A helium pump needs a valve that lets gas out of its cylinder once a turn and shuts by itself. Lengths are from the centre of the outlet port.

- Port: 8 mm diameter, in a flat ground iron face.
- Two M4 screws at 22 and 30 mm, on one line with the port.
- A wedge-shaped stop above, held by the same screws, lies flat beyond 17 mm and from there rises at 4° toward the port: 1.2 mm over its centre.
- Room: 13 mm wide, from 8 mm before the port to 35.5 mm beyond.
- Shut, it holds back 15 bar.
- 2850 openings a minute, 8,760 hours a year: 1.5 thousand million cycles.
- Hot helium carrying oil.
- 150 wanted each year; no dedicated tool over £2,000.

A flat spring needs no hinge or guide, so one strip serves as valve, spring and mounting. It is laser cut from hard spring steel, which needs no die, and tumbled, because fatigue cracks start at sharp edges.

The thickness, 0.3 mm, balances two loads. Shut, the reed spans the port like a small plate: 1.24 × 1.5 × 4² / 0.3² = 330 MPa. Open against the stop, it bends over 17 mm: 3 × 206,000 × 0.3 × 1.19 / (2 × 17²) = 380 MPa. Thinner strip raises the first stress and thicker strip the second. Mild steel would yield under either. Life still has to be tested.

The head is a 12 mm disc, which overlaps the port by 2 mm all round. The arm is 10 mm wide and runs on to 35 mm, past both screws. Its two 4.5 mm holes keep the head from swinging off the port.

The part in CadQuery (millimetres):

```python
"""Discharge reed."""

import cadquery as cq

CLEAR = {3: 3.4, 4: 4.5, 5: 5.5, 6: 6.6, 8: 8.5}
REED_T = 0.3
REED_W = 10
REED_HEAD = 12
REED_END = 35
REED_SCREW_YS = (22, 30)


head = cq.Workplane("XY").circle(REED_HEAD / 2).extrude(REED_T)

reed = (
    cq.Workplane("XY")
    .box(REED_W, REED_END, REED_T, centered=(True, False, False))
    .edges("|Z and >Y")
    .fillet(2)
    .union(head)
    .faces(">Z")
    .workplane(origin=(0, 0, 0))
    .pushPoints([(0, y) for y in REED_SCREW_YS])
    .hole(CLEAR[4])
)

result = reed
```
